A 0.53 kg horn loudspeaker has to stand in front of a robot's upright housing wall, which is 2 mm sheet. The horn's flat foot, 48 x 32 mm, has one M8 thread in its middle, 58 mm from the wall. The wall has two holes for M5 screws, 40 mm apart and 22 mm below the foot's face. The deck is 45 mm below that face. Design what carries the horn; we need 30 a year, and it lives outdoors on a vehicle that drops off kerbs, so allow five times the horn's weight.

Five times the weight is 26 N, and at 58 mm it gives 1.5 N m. A simple angle is enough: 3 mm 5052, laser cut with one bend, then painted. At 68 mm wide the bending stress near the wall is 1500 / (68 x 9 / 6) = 15 MPa, so it will not tire from shaking.

The shelf is 82 mm long, so 24 mm of sheet lies beyond the M8 hole and the whole foot is supported. The other leg goes down the wall for 34 mm, clear of the deck. It carries two 5.5 mm holes, 22 mm below the shelf. The leg's full width bears on the thin wall and spreads the load better than two small feet would.

The horn stands on a single M8 screw in a 9 mm hole, so it can be aimed before the screw is tightened.

CAD program (build123d, mm):

```python
"""Horn bracket."""

import math
from build123d import *

HOOD_Y = 205
HORN_AT, HORN_FOOT, HORN_SHELF_Z, HORN_SCREWS = (86, 95, 412), 52, 352, [(-20, 330), (20, 330)]
CLEAR = {3: 3.4, 4: 4.5, 5: 5.5, 6: 6.6, 8: 9, 10: 11}
Y = Vector(0, 1, 0)
Z = Vector(0, 0, 1)


def chamfered(outline):
    """A turned outline (r, z) whose corners (r, z, c) are broken by c."""
    points = []
    for before, corner, after in zip(outline[-1:] + outline[:-1], outline, outline[1:] + outline[:1]):
        here = Vector(*corner[:2])
        ends = [here + (Vector(*p[:2]) - here).normalized() * corner[2] for p in (before, after)] if len(corner) > 2 else [here]
        points += [(p.X, p.Y) for p in ends]
    return points


def turned(outline, mode=Mode.ADD):
    with BuildSketch(Plane.XZ, mode=Mode.PRIVATE) as section:
        Polygon(*chamfered(outline), align=None)
    revolve(section.sketch, Axis.Z, mode=mode)


def contour(corners):
    """A flat face from corners (x, y), or (x, y, radius) where they are rounded."""
    runs = []
    for before, corner, after in zip(corners[-1:] + corners[:-1], corners, corners[1:] + corners[:1]):
        here = Vector(*corner[:2])
        if len(corner) == 2 or not corner[2]:
            runs.append([here])
            continue
        u, v = ((Vector(*p[:2]) - here).normalized() for p in (before, after))
        half = math.radians(u.get_angle(v)) / 2
        reach = corner[2] / math.tan(half)
        runs.append([here + u * reach, here + (u + v).normalized() * corner[2] * (1 / math.sin(half) - 1), here + v * reach])
    edges = []
    for run, following in zip(runs, runs[1:] + runs[:1]):
        edges += [Edge.make_three_point_arc(*run)] if len(run) == 3 else []
        edges += [Edge.make_line(run[-1], following[0])] if (run[-1] - following[0]).length > 1e-6 else []
    face = Face(Wire(edges))
    return face if face.normal_at().Z > 0 else -face


def folded(path, thickness, radius):
    """The section of a sheet that is bent along path; the metal lies to the left of it."""
    points = [Vector(*p) for p in path]
    lefts = [(b - a).normalized().rotate(Axis.Z, 90) for a, b in zip(points, points[1:])]
    near, far = [], []
    for point, a, b in zip(points, lefts[:1] + lefts, lefts + lefts[-1:]):
        across, turn = point + (a + b) * (thickness / (1 + a.dot(b))), a.cross(b).Z
        radii = (0, 0) if abs(turn) < 1e-9 else (radius + thickness, radius) if turn > 0 else (radius, radius + thickness)
        near.append((point.X, point.Y, radii[0]))
        far.append((across.X, across.Y, radii[1]))
    return contour(near + far[::-1])


def prism(face, start, end, plane=Plane.XY, mode=Mode.ADD):
    with BuildSketch(plane.offset(start), mode=Mode.PRIVATE) as sketch:
        add(face)
    extrude(sketch.sketch, end - start, dir=plane.z_dir, mode=mode)


def at(point, way=Z, x=None):
    """A place whose z axis points along way."""
    return Location(Plane(point, x_dir=x, z_dir=way))


def sunk(points, way, outline):
    with BuildPart(mode=Mode.PRIVATE) as tool:
        turned(outline)
    with Locations(*[at(point, way) for point in points]):
        add(tool.part, mode=Mode.SUBTRACT)


def drilled(points, way, d, depth, lead=0, head=None):
    """Holes into a face that looks along way, with a lead-in or countersink, or a counterbore (diameter, depth)."""
    mouth = [(head[0] / 2, 0), (head[0] / 2, -head[1]), (d / 2, -head[1])] if head else [(d / 2 + lead, 0), (d / 2, -lead)] if lead else [(d / 2, 0)]
    sunk(points, way, [(0, 0), *mouth, (d / 2, -depth), (0, -depth)])


foot = HORN_AT[1] + HORN_FOOT - HOOD_Y
with BuildPart() as bracket:
    prism(folded([(0, -34), (0, 0), (foot - 24, 0)], 3, 3), -34, 34, Plane.YZ)
    drilled([(x, 0, z - HORN_SHELF_Z) for x, z in HORN_SCREWS], Y, CLEAR[5], 3)
    drilled([(0, foot, 0)], Z, CLEAR[8], 3)

result = bracket.part
```
